Design the fixed pin on which the intermediate gear of a toy car turns.

Measure from the middle of the gear pocket, along the pin. The plastic chassis has a boss on each side, from 7.2 to 11.7 mm out, each with a 1.57 mm hole. A 0.2 mm chamfer opens both holes at their outer ends, and the left one at its inner end too. Between the bosses sits an acetal gear 14.1 mm long with a 1.7 mm bore, turning at about 320 rpm. Its teeth push sideways on the pin with up to 1.1 N.

The pin goes in from the right, through the right boss, the loosely held gear and the left boss, in one stroke of a hand press. It must stop at the right depth by itself, must not scrape the gear's bore, and must stay in for the life of the toy. Nothing sharp may stand out on the left. The pocket is open to damp and dust. Quantity: 100,000 a year.

Bending hardly matters: 1.1 N at the middle of a 14.4 mm gap gives 4 N mm, which on a 1.5 mm pin is 12 MPa. The diameter follows from the gear's bore, with 0.2 mm of play.

Assembly decides the rest. The pin is headed from C45 wire, knurled and nickel plated against damp. Its tip tapers to 0.8 mm over 1 mm, to find the gear and the far boss without a sharp point. The 2.4 mm head stops the press, and the 23.4 mm under it bring the tip flush with the left boss.

Only the last stretch under the head grips: a straight knurl 1.65 mm over its crests in the 1.57 mm hole. It begins 8.2 mm from the middle, inside the right boss, so the gear only ever meets plain wire.

CAD program (OpenSCAD, mm):

```openscad
// Layshaft.

$fn = 96;

lead_in = 0.3;
pocket_w = 20;
pocket_wall = 1.7;
layshaft_d = 1.5;
layshaft_l = 23.4;
lay_head_d = 2.4;
lay_head_h = 0.6;
lay_point_d = 0.8;
lay_point_l = 1;
lay_knurl_d = 1.65;
lay_knurl_l = 3.5;
lay_lead_in = 0.2;
cheek_x = pocket_w / 2 + pocket_wall;

// (r, z) along a pointed pin; its head stops the press, and the knurl under the head grips the right-hand boss.
function layshaft_profile() =
    let (
        wire = layshaft_d / 2,
        knurl = lay_knurl_d / 2,
        head = lay_head_d / 2,
        tip = cheek_x - layshaft_l
    )
    [
        [0, tip],
        [lay_point_d / 2, tip],
        [wire, tip + lay_point_l],
        [wire, cheek_x - lay_knurl_l - lead_in],
        [knurl, cheek_x - lay_knurl_l],
        [knurl, cheek_x - lay_lead_in / 2],
        [knurl + lay_lead_in / 2, cheek_x],
        [head, cheek_x],
        [head, cheek_x + lay_head_h - 0.2],
        [head - 0.2, cheek_x + lay_head_h],
        [0, cheek_x + lay_head_h]
    ];

module layshaft() {
    rotate_extrude()
        polygon(layshaft_profile());
}

layshaft();
```
